- Job: the upper of two plates that hold the four arm roots of a spraying drone. It also carries the flight electronics.
- Datum: the drone's centre, nose toward -y. The root blocks' upper faces are level.
- Clamp blocks are centred at (±144.5, -43.6) for the rear arms and (±125.3, -285.5) for the front. Ring blocks are at (±107.5, -107.7) and (±81.7, -257.2).
- On the +x side, the rear arm heads 60° and the front arm -33° from +x; the -x side mirrors this.
- Every block has M4 threads 22.5 either side of the arm's axis. Clamp blocks also have 4 mm dowels 14 either side.
- Load: a rear arm brings 105 N m. The other plate lies 48.5 below, between mid-planes.
- Keep clear of a display recess: |x| under 60, y above -154.
- Fingers must reach cable plugs below, near (±59, -192) and (±35, -227).
- Stuck on top, sizes in x by y: flight controller 72 x 48 at (0, -208), radio 64 x 42 at (0, -290), power module 36 x 54 at (108, -178), CAN hub 42 x 54 at (-108, -178). Their leads drop through the plate near (±60, -210) and (-22, -248).
- Outdoors, in spray mist; 300 a year.

The plate works in its own plane. Each rear arm pushes with 105 / 0.0485 = 2.2 kN, and if the two dowels take it all, each bears 1,080 / (4 × 2) = 135 MPa on a 2 mm sheet. Aluminium 7075-T6 takes that easily. But a sheet that is pushed can also buckle. Beside the notch, a strip 58 mm wide runs free for about 145 mm between the rear and the front blocks. Its second moment of area is 58 × 2³ / 12 = 38.7 mm⁴. With both ends held flat by the blocks, it buckles at 4π² × 71,700 × 38.7 / 145² = 5.2 kN, 2.4 times the push, so 2 mm is enough. With ends free to tilt it would bear only 1.3 kN, so every root screw must be tight before flight.

It is a flat laser-cut blank. The dowel holes are reamed to 4.05 mm, because they and not the 4.5 mm screw holes must carry the load, and the plate is then anodised.

The outline stays at least 5 mm outside every root screw's axis. A notch 152 mm wide passes the display recess. The rear arms' load has to turn round its inner corners, so these have a 20 mm radius. Two slots of 70 by 30 mm let a finger reach the plugs. Seven windows remove metal between the load paths.

The model, in CadQuery:

```python
"""Top plate."""

import cadquery as cq

DECK_TOP = 450
TOP_PLATE_T = 2
ROOT_H = 46
ARM_Z = DECK_TOP + ROOT_H / 2
CLEAR = {3: 3.4, 4: 4.5, 5: 5.5}  # clearance holes, ISO 273 medium
REAR = dict(x=493, y=560, heading=60, fold=469, root=650, end=775, plug=868, roll=0, swing=140)
FRONT = dict(x=548, y=-560, heading=-33, fold=392, root=457, end=560, plug=612, roll=20, swing=120)
ARMS = [(REAR, 1), (REAR, -1), (FRONT, 1), (FRONT, -1)]
ROOT_SLEEVE = 42
ROOT_L = 10
RING_L = 8
ROOT_SCREW_Y = 22.5
ROOT_DOWEL_Y = 14
DOWEL_HOLE = 4.05
PLATE_PLAN = [(116, -317), (151, -264), (134, -215), (134, -128), (173, -48), (119, -18), (76, -95), (76, -164)]  # 5 or more beyond every root screw
PLATE_HOLLOWS = [(134, -215), (134, -128), (76, -164)]  # the inside corners
PLATE_SLOTS, PLATE_SLOT = [(-62, -211), (62, -211)], (70, 30)  # a finger reaches the arm plugs
PLATE_WINDOWS = [(0, -250, 66, 22, 0), *((s * x, y, width, length, s * angle) for s in (1, -1)
    for x, y, width, length, angle in ((126, -76, 52, 34, 60), (105, -271, 30, 34, -33), (54, -292, 28, 22, 0)))]


def both_sides(half):
    return [*half, *((-x, y) for x, y in reversed(half))]


def at_corners(half):
    """Picks the upright edges at these corners, on both sides."""
    corners = [cq.Vector(x, y, TOP_PLATE_T / 2) for x, y in both_sides(half)]
    return lambda edge: any((edge.Center() - corner).Length < 0.1 for corner in corners)


def spot(place, x=0.0, y=0.0, z=0.0):
    return tuple(round(v, 3) for v in (place * cq.Location((x, y, z))).toTuple()[0])


def arm_place(arm, side):
    """On the rotor axis, level with the tube, x outward along the arm."""
    heading = arm["heading"] if side > 0 else 180 - arm["heading"]
    return cq.Location((side * arm["x"], arm["y"], ARM_Z), (0, 0, 1), heading)


def root_place(arm, side):
    return arm_place(arm, side) * cq.Location((-arm["root"] - ROOT_SLEEVE, 0, 0))


def ring_place(arm, side):
    return arm_place(arm, side) * cq.Location((-arm["end"] + RING_L, 0, 0))


ROOT_FEET = [spot(place(*arm), -length / 2, y)[:2] for arm in ARMS for place, length in ((root_place, ROOT_L), (ring_place, RING_L))
    for y in (-ROOT_SCREW_Y, ROOT_SCREW_Y)]
ROOT_DOWELS = [spot(root_place(*arm), -ROOT_L / 2, y)[:2] for arm in ARMS for y in (-ROOT_DOWEL_Y, ROOT_DOWEL_Y)]

plate = (
    cq.Workplane("XY")
    .polyline(both_sides(PLATE_PLAN))
    .close()
    .extrude(TOP_PLATE_T)
)
# the rear arms' load turns round the notch's corners
plate = plate.edges("|Z").filter(at_corners(PLATE_HOLLOWS)).fillet(20)
plate = plate.edges("|Z").filter(at_corners([p for p in PLATE_PLAN if p not in PLATE_HOLLOWS])).fillet(6)

plate = plate.cut(
    cq.Workplane("XY").pushPoints(PLATE_SLOTS).slot2D(*PLATE_SLOT, angle=90).extrude(TOP_PLATE_T)
)
for x, y, width, length, angle in PLATE_WINDOWS:
    window = (
        cq.Workplane("XY")
        .rect(width, length)
        .extrude(TOP_PLATE_T)
        .edges("|Z")
        .fillet(8)
        .rotate((0, 0, 0), (0, 0, 1), angle)
        .translate((x, y, 0))
    )
    plate = plate.cut(window)
plate = plate.cut(
    cq.Workplane("XY").pushPoints(ROOT_FEET).circle(CLEAR[4] / 2).extrude(TOP_PLATE_T)
)
plate = plate.cut(
    cq.Workplane("XY").pushPoints(ROOT_DOWELS).circle(DOWEL_HOLE / 2).extrude(TOP_PLATE_T)
)

result = plate
```
